This is the rigid toothed ring of a strain wave reducer. It takes torque from a flexing gear and passes it to the output: 157 N m at peaks, 284 N m momentarily. Heights are from its rear seating face.

- Flexing gear: 200 teeth, module 0.3, profile shift 3.25, pressure angle 20°, tips on 62.55 mm, from 0 to 9.5 mm. A cam lifts it 0.32 mm at two opposite places and draws it in as much between them, where the teeth must pass freely.
- Ratio 101 to 1, output in the same sense as the input; backlash under 30 seconds of arc.
- Rear: an output ring with a 67 mm centring bore, 5 mm deep.
- Front: a cover seats at 10 mm and centres by an 85 mm bore over the last 3 mm.
- O-rings, 68 x 1 mm, seal both faces.
- Sixteen M4 bolts and four M3 screws pass on 77 mm, each screw midway between bolts.
- 3,000 a year.

A ratio of 101 with 200 flexing teeth needs 202 here: 202/(202 - 200). The ring is turned from tempered 42CrMo4 tube, and its teeth are broached straight through all 13 mm, spigot included, so nothing may close either end.

Tips lie on 62.43 mm and roots on 63.35 mm. At the long axis the mesh is 0.38 mm deep. At the short axis the flexing tips stand at a radius of 30.96 mm and these at 31.22 mm, so they pass with 0.26 mm between them.

Each gap is 0.002 mm wider than the tooth it takes, which is 13 seconds of arc at this radius. Torque winds the flexing gear up, so each flank is relieved by 0.07 mm at the tip, fading out over 0.1 mm of height, to lead teeth in.

A 3 mm spigot centres the ring at the rear, and its 85 mm outside centres the cover. Both are ground in one holding, located on the teeth. O-ring grooves 0.8 mm deep squeeze the cord by a fifth.

CAD program (CadQuery, mm):

```python
"""Circular spline."""

import math
import cadquery as cq

EDGE = 0.5  # chamfer of outside edges
LEAD_IN = 0.3  # chamfer of seats and spigots
PILOT_PLAY = 0.006  # taken off the spigot
BOLT_HOLE = 4.5  # ISO 273 clearance for M4
OUTPUT_PCD, OUTPUT_BOLTS = 77, 16
SCREWS = 4
SCREW_HOLE = 3.4  # ISO 273 clearance for M3
FRONT_SCREW_START = 45  # degrees from the X axis
OUTPUT_BOLT_START = FRONT_SCREW_START + 180 / OUTPUT_BOLTS
SPLINE_ORING = (68, 1)
SPLINE_GROOVE = (1.5, 0.8)
MODULE, PRESSURE_ANGLE, SHIFT = 0.3, 20, 3.25  # of the flexing gear while still round, at z = 4, where the cam then lifts it by LIFT
FLEX_TEETH = 200
SPLINE_TEETH = FLEX_TEETH + 2
LIFT = 0.32  # of the cam at its long axis
FLEX_TIP_D = MODULE * (FLEX_TEETH + 2 * SHIFT + 2)
MESH_DEPTH, TIP_CLEARANCE = 0.38, 0.08
TIP_RELIEF, TIP_RELIEF_H = 0.07, 0.1  # off each flank of the circular spline's tips: it leads the teeth in when torque winds the mesh up
SPLINE_TIP_D = FLEX_TIP_D + 2 * (LIFT - MESH_DEPTH)
SPLINE_ROOT_D = FLEX_TIP_D + 2 * (LIFT + TIP_CLEARANCE)
MID_MESH_D = FLEX_TIP_D - MESH_DEPTH
BACKLASH = 0.002  # 13 seconds of arc; cam, flexspline and circular spline are matched to it by size class
SPIGOT_D = 67
SPIGOT_H = 3
SPLINE_D, SPLINE_W = 85, 10


def section(*corners):
    """Half the section of a turned piece, through corners given as (diameter, z)."""
    return cq.Workplane("XZ").polyline([(d / 2, z) for d, z in corners]).close()


def rims(body, *places):
    """The round edges at (diameter, z)."""
    return body.edges("%CIRCLE").filter(
        lambda edge: any(abs(2 * edge.radius() - d) + abs(edge.Center().z - z) < 1e-4 for d, z in places))


def face_groove(oring, groove, z):
    """The section of an O-ring's groove that reaches forward from z."""
    middle, (width, depth) = sum(oring), groove
    return section((middle - width, z), (middle + width, z), (middle + width, z + depth), (middle - width, z + depth))


def flex_tooth(d):
    """Thickness of a flexspline tooth at diameter d."""
    pressure = math.radians(PRESSURE_ANGLE)
    slope = math.acos(MODULE * FLEX_TEETH * math.cos(pressure) / d)
    return d * ((math.pi / 2 + 2 * SHIFT * math.tan(pressure)) / FLEX_TEETH
                + math.tan(pressure) - pressure - math.tan(slope) + slope)


def gap_corners(levels, turn):
    """The corners of the room between two flanks that lie about the angle turn; levels are (diameter, width), from the inside out."""
    flank = [(d / 2, width / d) for d, width in levels]
    both = [(r, -half) for r, half in flank] + flank[::-1]
    return [(r * math.cos(turn + a), r * math.sin(turn + a)) for r, a in both]


def spline_outline():
    """The circular spline's opening: each gap takes a tooth of the flexing gear as the cam lifts it, and flares at its mouth."""
    flank = [(SPLINE_TIP_D, TIP_RELIEF), (SPLINE_TIP_D + 2 * TIP_RELIEF_H, 0), (MID_MESH_D + 2 * LIFT, 0), (SPLINE_ROOT_D, 0)]
    levels = [(d, flex_tooth(d - 2 * LIFT) + BACKLASH + 2 * relief) for d, relief in flank]
    return [corner for k in range(SPLINE_TEETH) for corner in gap_corners(levels, math.tau * k / SPLINE_TEETH)]


outside, spigot = SPLINE_D - PILOT_PLAY, SPIGOT_D - PILOT_PLAY
spline = section((SPLINE_TIP_D, -SPIGOT_H), (spigot, -SPIGOT_H), (spigot, 0), (outside, 0),
                 (outside, SPLINE_W), (SPLINE_TIP_D, SPLINE_W)).revolve(360, (0, 0, 0), (0, 1, 0))
spline = rims(spline, (outside, 0), (outside, SPLINE_W), (SPLINE_TIP_D, -SPIGOT_H), (SPLINE_TIP_D, SPLINE_W)).chamfer(EDGE)
spline = rims(spline, (spigot, -SPIGOT_H)).chamfer(LEAD_IN)
for z in (0, SPLINE_W - SPLINE_GROOVE[1]):
    spline = spline.cut(face_groove(SPLINE_ORING, SPLINE_GROOVE, z).revolve(360, (0, 0, 0), (0, 1, 0)))
spline = (
    spline.copyWorkplane(cq.Workplane("XY", origin=(0, 0, SPLINE_W)))
    .polarArray(OUTPUT_PCD / 2, OUTPUT_BOLT_START, 360, OUTPUT_BOLTS)
    .hole(BOLT_HOLE)
    .polarArray(OUTPUT_PCD / 2, FRONT_SCREW_START, 360, SCREWS)
    .hole(SCREW_HOLE)
)
opening = (
    cq.Workplane("XY", origin=(0, 0, -SPIGOT_H))
    .polyline(spline_outline())
    .close()
    .extrude(SPIGOT_H + SPLINE_W)
)

result = spline.cut(opening)
```
